One pivot in the height adjustment of a mower's cutting deck joins a toothed sector, a frame and an arm. Distances run along the pivot from the sector's outer face: the sector's hub fills 0 to 12.3 mm with a 6.13 mm bore; the frame's first cheek lies from 12.4 to 14.8, the arm from 15.1 to 52.9, and the second cheek ends in a pad at 57.2, all three reamed to 6 H7. The parts swing 25° now and then, by hand. In a hard knock, four times the deck's weight, the sector pulls sideways with about 100 N at 2 mm. The pivot must go in from the sector's side, come out again for service, and stand damp, greasy clippings. One per mower makes 20,000 a year.

The sector overhangs the frame, so bending governs: 100 N × 10.4 mm to the cheek's face is 1.04 N m, and a 5.93 mm round sees 51 MPa. Low-carbon heading steel bears that easily, so the choice falls on the cheapest way to make a headed pin: wire, cold headed, with a groove added and zinc plating against damp.

The shank is 5.93 mm, which leaves room for the plating and still turns freely in 6 H7. The head is 10 mm across and 1.8 mm thick, and bears on the sector's hub.

At the far end a groove 5 mm in diameter and 0.75 mm wide takes a standard E-clip. It starts 57.5 mm under the head, 0.3 mm more than the stack, so that nothing is clamped and the arm swings freely. A chamfered tip leads the pin through the four bores.

The part in CadQuery (millimetres):

```python
"""Sector pin. z = 0 is the underside of its head, and the shank runs toward -z. SPOT_Y, CLIP_Y and SECTOR_Y count from the arm's middle, 34 mm from the sector's outer face."""

import cadquery as cq

PIN_D = 5.93
SPOT_Y = 21.6
CLIP_Y = 23.2
PIN_GRIP = SPOT_Y + CLIP_Y + 0.2
SECTOR_Y = (30, 34)
SECTOR_GRIP = PIN_GRIP - SPOT_Y + SECTOR_Y[1] + 0.1


def turned(profile):
    """A profile of (radius, z) revolved about z."""
    return cq.Workplane("XZ").polyline(profile).close().revolve(360, (0, 0), (0, 1))


def pin_profile(grip):
    """(radius, z) of a headed pin with the groove for a DIN 6799 clip of 5."""
    r = PIN_D / 2
    return [
        (0, 1.8),
        (4.6, 1.8),
        (5, 1.4),
        (5, 0),
        (r, 0),
        (r, -grip),
        (2.5, -grip),
        (2.5, -grip - 0.75),
        (r, -grip - 0.75),
        (r, -grip - 2.4),
        (r - 0.5, -grip - 3),
        (0, -grip - 3),
    ]


result = turned(pin_profile(SECTOR_GRIP))
```
